The travel motor of a camera dolly hangs on a plate beside the wheel bogie, with belts running in the gap. Two screws near the middle tie that plate to the bogie block, and each needs something solid round it to hold the gap.

From the block's side face, the motor plate begins at 37 mm. The screws are M6, 22 mm apart, and clamp with about 6 kN each. A belt guard in the gap has a 16 mm hole round each screw, which your part must pass without touching. The wheel axles support the plate further out, so alignment doesn't rest on you alone. The whole unit swivels with the bogie, so keep it light. It gets wet. 80 pieces a year.

This is a compression piece: it turns the screw's pull into a rigid joint between block and plate. A plain tube is enough.

Length is 37 mm, the distance between the two faces. The ends are faced square so that the plate isn't pulled out of line. The bore is 6.6 mm, the normal clearance for M6. The outside is 14 mm, which leaves 1 mm all round in the guard's hole.

With 0.3 mm chamfers, each end bears on about 100 mm². The 6 kN clamp then gives 60 MPa, well within aluminium 6061-T6. Steel would be stronger than needed and nearly three times as heavy.

The tube is turned from bright bar, parted off, tumbled and anodised against the wet.

CAD program (CadQuery, mm):

```python
"""Drive spacer."""

import cadquery as cq

CHEEK = 27
DRIVE_X = -64
CLEAR = {3: 3.4, 4: 4.5, 5: 5.5, 6: 6.6, 8: 9}


def tube(bore, d, z0, z1, edge=0.3):
    return (
        cq.Workplane("XY", origin=(0, 0, z0))
        .circle(d / 2)
        .circle(bore / 2)
        .extrude(z1 - z0)
        .faces("<Z or >Z")
        .edges()
        .chamfer(edge)
    )


def make_drive_spacer():
    return tube(CLEAR[6], 14, 0, -DRIVE_X - CHEEK)


result = make_drive_spacer()
```
